When a quadcopter tips forward on landing, the front edge of its floor plate hits first. This part protects that edge.

- Heights are from the ground. The floor plate lies between 3 and 5 mm, and metal nose pieces stand on it.
- The plate's front edge runs from (0, -107.5) to (±19, -101.5), and its sides go straight back from there to y = -80. Positions are in mm from the frame's centre.
- Two M3 screws at (±14.5, -92) come up through this part and the plate into the nose pieces. Their button heads are 5.7 mm across and 1.65 mm high, and mustn't touch the ground.
- Nothing may stand below ground level, where the feet under the motors rest.
- Expect grit, scraping and repeated knocks.

The maker needs 1,500 a year and can't print soft plastics.

The edge needs something that gives and doesn't chip, so the bumper is moulded polyurethane.

It fills the 3 mm between plate and ground, so it lands level with the feet. In front it turns up 2 mm round the plate's edge, with 0.15 mm of clearance. That wall is about 4 mm thick at the plate's underside and leans back 20°, so it takes the first hit for the edge behind it. At the plate's corners and along the sides the wall is cut away.

The screw heads sit in 6.2 mm pockets. At 1.7 mm deep, these would hide a 1.65 mm head by only 0.05 mm. Moulding tolerance or the first scrapes would use that up, and then the heads would touch the ground. So the pockets are 2.2 mm deep, which keeps the heads 0.55 mm clear. That leaves 0.8 mm of polyurethane under each head. It will creep, so these screws need thread lock.

The lower edge slopes in all round and doesn't catch on grass. With the widest outline at the face that bears on the plate, the mould parts there, and both sides draw without slides.

The part in CadQuery (millimetres):

```python
"""Chin bumper."""

import math
import cadquery as cq

SOLE = 5
BOTTOM_T = 2
Z_ARM = SOLE
Z_BOTTOM = Z_ARM - BOTTOM_T
M3_CLEAR = 3.2
HEAD_SEAT = 6.2
DRAFT = 1
CHEEK_CHIN = (14.5, -92)
NOSE_EDGE = [(0, -107.5, 3), (19, -101.5, 2)]
BUMPER_EDGE = [(0, -111.8, 3), (17, -106.3, 3), (20.3, -102, 2), (20.3, -78, 2)]
BUMPER_SLOPE, BUMPER_LAND, BUMPER_SEAT = 20, 1.2, 0.8


def both_sides(half):
    """A whole outline from its +x half."""
    return [*half, *[(-p[0], *p[1:]) for p in reversed(half) if p[0]]]


def pairs(*places):
    return [(side * x, y) for x, y in places for side in (1, -1)]


def anticlockwise(corners):
    area = sum(a[0] * b[1] - b[0] * a[1] for a, b in zip(corners, [*corners[1:], corners[0]]))
    return list(corners if area > 0 else corners[::-1])


def grown(corners, by):
    """The outline with each side moved outward by so much."""
    corners, out = anticlockwise(corners), []
    for before, at, after in zip([corners[-1], *corners], corners, [*corners[1:], corners[0]]):
        a, b = ((cq.Vector(*q[:2]) - cq.Vector(*p[:2])).normalized() for p, q in ((before, at), (at, after)))
        shift = (a + b).cross(cq.Vector(0, 0, 1)) * (by / (1 + a.dot(b)))
        out.append((at[0] + shift.x, at[1] + shift.y, *[r + math.copysign(1, a.cross(b).z) * by for r in at[2:]]))
    return out


def profile(corners, z=0):
    """A wire at height z through corners (x, y) or (x, y, radius)."""
    corners = anticlockwise(corners)
    face = cq.Face.makeFromWires(cq.Wire.makePolygon([cq.Vector(*c[:2], z) for c in corners], close=True))
    for radius in sorted({c[2] for c in corners if len(c) > 2}):
        places = [c[:2] for c in corners if c[2:] == (radius,)]
        face = face.fillet2D(
            radius, [v for v in face.Vertices() if any(math.dist((v.X, v.Y), p) < 1e-4 for p in places)]
        )
    return face.outerWire()


def drafted(corners, z, length, angle=DRAFT):
    """The two sections of a prism that narrows by angle on its way from height z."""
    return [profile(corners, z), profile(grown(corners, -abs(length) * math.tan(math.radians(angle))), z + length)]


def loft(sections):
    return cq.Workplane(obj=cq.Solid.makeLoft(sections, ruled=True))


edge = both_sides(BUMPER_EDGE)
plate = grown(both_sides([*NOSE_EDGE, (19, -70)]), 0.15)
sides = (
    cq.Workplane("XY", origin=(0, 0, Z_BOTTOM))
    .polyline(both_sides([(15, -100), (19, -104.5), (25, -104.5), (25, -70)]))
    .close()
    .extrude(BOTTOM_T)
)

bumper = (
    loft(drafted(edge, Z_BOTTOM, BOTTOM_T, BUMPER_SLOPE))
    .cut(loft(drafted(plate, Z_BOTTOM, BOTTOM_T, -DRAFT)))
    .cut(sides)
    .union(loft([*drafted(edge, Z_BOTTOM, -BUMPER_LAND, 3), profile(grown(edge, -BUMPER_LAND))]))
    .pushPoints(pairs(CHEEK_CHIN))
    .circle(M3_CLEAR / 2)
    .cutThruAll()
    .pushPoints(pairs(CHEEK_CHIN))
    .circle(HEAD_SEAT / 2)
    .cutBlind(Z_BOTTOM - BUMPER_SEAT)
)

result = bumper
```
